A movable robot station weighs 378 kg and is lifted by a fork truck. This part lines one of the two passages through its welded steel base.

- Forks are 125 x 50 mm, at 600 mm centres, and may enter from either side.
- The passage runs between two side walls whose inner faces are 724.1 mm apart. Their openings will be cut to match.
- The base's underside is 9 mm above the floor. Cables cross overhead, so nothing may rise above 95 mm from the floor.
- Floor plates 19 mm thick are cut to fit and welded along both flanks.
- Each passage carries half the station, doubled for shocks: 3,700 N.
- Drivers will scrape it.
- 600 a year.

The fork pushes upward and the floor lies just below, so the passage needs a roof and two flanks but no bottom. An upside-down U does this from one sheet. It is laser-cut from 6.35 mm S235 and bent twice, with 10 mm inside radii. A square tube would put a wall under the fork and lose height.

Inside it is 160 mm wide and 70 mm high. That leaves 17 mm on each side of the fork for a careless approach. The roof's top comes to 85 mm above the floor, clear of the cables.

With the fork bearing along the full 724 mm, 3,700 N is 5.1 N per mm. Taken at the middle of the 160 mm roof, it bends the plate to about 30 N/mm². The flanks are plain and straight, so the floor plates can be welded along their whole length.

The model, in CadQuery:

```python
"""Fork tunnel, its length along z. y points up from the base's underside, which is 9 mm above the floor."""

import cadquery as cq

BASE_W = 740
WALL_T = 7.94
TUNNEL_T = 6.35
INNER_W = BASE_W - 2 * WALL_T
FORK_W, FORK_H, FORK_RADIUS = 160, 70, 10  # inside sizes
FORK_OUT = FORK_W / 2 + TUNNEL_T


def channel(w, h, radius):
    """A bar with its flat side at y = 0, and round corners at y = h."""
    return (
        cq.Workplane("XY")
        .rect(w, h)
        .extrude(INNER_W)
        .translate((0, h / 2, 0))
        .edges("|Z and >Y")
        .fillet(radius)
    )


result = channel(2 * FORK_OUT, FORK_H + TUNNEL_T, FORK_RADIUS + TUNNEL_T).cut(
    channel(FORK_W, FORK_H, FORK_RADIUS)
)
```
